Two half discs of a turbine stator meet at a flat horizontal joint. On each side of the shaft we want a key in that joint, to stop one half from slipping along the shaft and to obstruct steam leaking through. It stays in the lower half when the upper one is lifted, and the upper half must drop over it easily.

Measured from the shaft axis and the inlet face, the free area of each joint face runs from x = 173 to 258 mm and z = 3 to 26 mm. You may cut up to 30 mm deep into either disc; both are structural steel. In the worst case one half hangs on the other with 17.5 kN, shared by two keys. The steam is at 150 C. We build 24 stators a year, which takes 48 keys.

A long key covers more of the leak path and spreads the load, so it lies lengthwise across the disc. It is 79.5 mm long, 15.9 mm wide and 16 mm high, for keyways of 80 × 16 mm. The 0.05 mm left on each side limits the slip and still lets the upper half slide on.

Ten millimetres sit in the lower disc and 6 mm stand proud. Below the 1 mm chamfer that leads the upper half on, 5 mm bear over a straight flank of 63.6 mm: 8,750 / (5 × 63.6) ≈ 28 MPa, low for C45 and for the discs.

The ends are round because a milling cutter leaves the keyways that way. Two M6 screws, 48 mm apart, hold the key down when the other half is lifted. Their counterbores are 7 mm deep, so the 6 mm heads stay below the top. At this number the key is milled from flat bar.

CAD program (build123d, mm):

```python
"""Joint key. The origin is the middle of its foot, 10 mm under the joint face, 216 mm from the shaft axis and 14 mm from the inlet face.
Here x runs along the key and z points to the upper half."""

from build123d import *

KEY_L = 80
KEY_W = 16
KEY_H = 16
KEY_PLAY, KEY_END_PLAY, KEY_CHAMFER = 0.1, 0.5, 1
KEY_SCREW_SPAN = 48
KEY_HOLE_D = 6.6
KEY_HEAD_D = 11
KEY_HEAD_DEPTH = 7
SIDES = (1, -1)

with BuildPart() as key:
    with BuildSketch():
        SlotOverall(KEY_L - KEY_END_PLAY, KEY_W - KEY_PLAY)
    extrude(amount=KEY_H)
    chamfer(key.edges().group_by(Axis.Z)[-1], KEY_CHAMFER)
    with Locations([(end * KEY_SCREW_SPAN / 2, 0, KEY_H) for end in SIDES]):
        CounterBoreHole(KEY_HOLE_D / 2, KEY_HEAD_D / 2, KEY_HEAD_DEPTH)

result = key.part
```
